- Upper front skin of a stringer's unloading bay, with a permanent opening through which operators take out strings 1.9 m long.
- Lengths count from the joint with the next bay, heights from the hall floor.
- It fills the space from that joint to the end cap at 2,181 mm, and from 795 mm up to the roof.
- Its face lies 20 mm in front of the frame. The top of the roof rail is at 2,048 mm, and the roof sheet begins 43 mm behind the skin's face.
- Opening: 80 to 2,125 mm long, 940 to 1,735 mm high. Flat tubes flush with the frame run behind all four edges.
- A button pod of about 2.2 kg hangs on the outside, with its middle at 1,085 mm. At 830 mm height it takes two 4.2 mm screws from inside, 155 mm either side of its middle, and between them a cable bush for a 32 mm hole.
- A 100 N push on the pod's stop button pulls each screw with about 71 N.
- Yearly need: 100.

An opening of 2,045 x 795 mm takes out most of this skin, so what remains gets its stiffness from folds. All outer edges and all four edges of the opening are folded back 20 mm. Those of the opening meet the tubes round it, and the top one meets the roof rail; the other outer folds only stiffen the sheet. The folds of the opening's upright edges stop 20 mm short of its corners, so four cut edges of about that length stay bare where hands pass. These edges and the ends of the folds could cut a hand as the laser leaves them, so they are rounded to 0.5 mm on the flat blank, before it is folded. The sheet is 1.5 mm DC01, laser-cut, folded with a 4 mm inside radius, then welded to the frame and coated with it.

The top fold runs on to 42 mm. Its last 22 mm lie on the roof rail, so the skin hangs at the right height while it is welded. The fold stops 1 mm short of the roof sheet.

The strip under the opening has three holes, without which the pod could be neither screwed on nor wired: two of 4.5 mm for its screws, at 930 and 1,240 mm, and one of 32 mm for the cable bush, at 1,085 mm, all at 830 mm height. That strip is 145 mm high with a fold above and below, so it backs the pod when the stop button is struck. The pod's screws go in from inside, through the open bay.

CAD program (FreeCAD, mm):

```python
"""Unload upper skin front.

The constants along x count from the machine's other end, with the joint to the next bay at 3620.
In the part's own coordinates that joint is at x = -1090 and the hall floor at y = -795.
"""

import math
import FreeCAD as App
import Part
from FreeCAD import Vector

X, Y, Z = Vector(1, 0, 0), Vector(0, 1, 0), Vector(0, 0, 1)
LENGTH = 5880
HEIGHT = 2050
WAIST = (765, 795)
SKIN_T = 1.5
SKIN_DEPTH = 20
SEAM = 2
END_CAP = 80  # how far it reaches along the sides
SKIN_R = 4
CORNER_GAP = 0.2
ROOF_T = 2
FRAME_TOP = HEIGHT - ROOF_T
UPPER_SKIN = (WAIST[1], FRAME_TOP + SKIN_T)
EAVE = 42
SKIN = (3620, LENGTH - END_CAP)  # along x
UPPER_DOOR_Z = (940, 1735)
SIDE_OPENING_X = (3700, 5745)
POD_X = 4705  # middle of the button pod
POD_SCREW_X, POD_SCREW_Z = 155, 35  # from the pod's middle, and from the skin's lower edge
SCREW_HOLE, BUSH_HOLE = 4.5, 32
OUTER = SKIN_R + SKIN_T  # outside radius of the bends


def block(x, y, z):
    return Part.makeBox(x[1] - x[0], y[1] - y[0], z[1] - z[0], Vector(x[0], y[0], z[0]))


def flange(at, out, width, ears=0):
    """A square bend of inside radius SKIN_R with its leg. at: the middle of the sharp outside corner; the sheet runs out to it and folds down.
    ears: how far the leg reaches past each end of the bend."""
    along = out.cross(-Z)

    def point(u, v, w):
        return at + out * u - Z * v + along * w

    def arc(radius, w):
        k = radius * math.sqrt(0.5)
        return Part.Arc(point(-OUTER, OUTER - radius, w),
                        point(-OUTER + k, OUTER - k, w),
                        point(-OUTER + radius, OUTER, w)).toShape()

    w = -width / 2
    section = Part.Wire([
        arc(OUTER, w),
        Part.makePolygon([point(0, OUTER, w), point(0, SKIN_DEPTH, w),
                          point(-SKIN_T, SKIN_DEPTH, w), point(-SKIN_T, OUTER, w)]),
        arc(SKIN_R, w),
        Part.makeLine(point(-OUTER, SKIN_T, w), point(-OUTER, 0, w)),
    ])
    bend = Part.Face(section).extrude(along * width)
    if not ears:
        return bend
    w -= ears
    leg = Part.makePolygon([point(0, OUTER, w), point(0, SKIN_DEPTH, w),
                            point(-SKIN_T, SKIN_DEPTH, w), point(-SKIN_T, OUTER, w),
                            point(0, OUTER, w)])
    return bend.fuse(Part.Face(leg).extrude(along * (width + 2 * ears)))


def relief(at, out, width):
    """The room for a bend in the sheet, with a slot at each of its ends."""
    along = out.cross(-Z)
    half = [(0, width / 2 + SKIN_T), (-OUTER - SKIN_T, width / 2 + SKIN_T),
            (-OUTER - SKIN_T, width / 2), (-OUTER, width / 2)]
    outline = half + [(u, -v) for u, v in reversed(half)]
    points = [at + out * u + along * v for u, v in outline]
    return Part.Face(Part.makePolygon(points + points[:1])).extrude(-Z * SKIN_T)


# The front skin, with its origin at the middle of its lower edge
centre = (SKIN[0] + SKIN[1]) / 2
half = (SKIN[1] - SKIN[0] - SEAM) / 2
top = UPPER_SKIN[1] - UPPER_SKIN[0]
ears = SKIN_R - CORNER_GAP

# A sheet with its outer face on z = 0 and its edges folded back
sheet = block((-half + OUTER, half - OUTER), (OUTER, top - OUTER), (-SKIN_T, 0))
folds = [
    flange(Vector(-half, top / 2, 0), -X, top - 2 * OUTER, ears),
    flange(Vector(half, top / 2, 0), X, top - 2 * OUTER, ears),
    flange(Vector(0, 0, 0), -Y, 2 * (half - OUTER), ears),
    flange(Vector(0, top, 0), Y, 2 * (half - OUTER), ears),
]

# A cut-out with its sill, its head and both jambs folded in
# Its bare edges and the ends of its folds are rounded to 0.5 on the blank, which is left undrawn
x0, x1 = [x - centre for x in SIDE_OPENING_X]
y0, y1 = [z - UPPER_SKIN[0] for z in UPPER_DOOR_Z]
sill = x1 - x0 - 2 * SKIN_T
jamb = y1 - y0 - 2 * SKIN_DEPTH
sheet = sheet.cut(block((x0, x1), (y0, y1), (-SKIN_T, 0)))
for at, out, width in [
    (Vector((x0 + x1) / 2, y0, 0), Y, sill),
    (Vector((x0 + x1) / 2, y1, 0), -Y, sill),
    (Vector(x0, (y0 + y1) / 2, 0), X, jamb),
    (Vector(x1, (y0 + y1) / 2, 0), -X, jamb),
]:
    sheet = sheet.cut(relief(at, out, width))
    folds.append(flange(at, out, width))

# Holes for the pod's two screws, and between them for its cable bush
for x, d in [(-POD_SCREW_X, SCREW_HOLE), (0, BUSH_HOLE), (POD_SCREW_X, SCREW_HOLE)]:
    mouth = Vector(POD_X - centre + x, POD_SCREW_Z, -SKIN_T)
    sheet = sheet.cut(Part.makeCylinder(d / 2, SKIN_T, mouth))

# The top fold runs on, and hangs on the roof rail.
reach = half - SKIN_T - CORNER_GAP
eave = block((-reach, reach), (top - SKIN_T, top), (-EAVE, -SKIN_DEPTH))

result = sheet.multiFuse(folds + [eave]).removeSplitter()
Part.show(result)
```
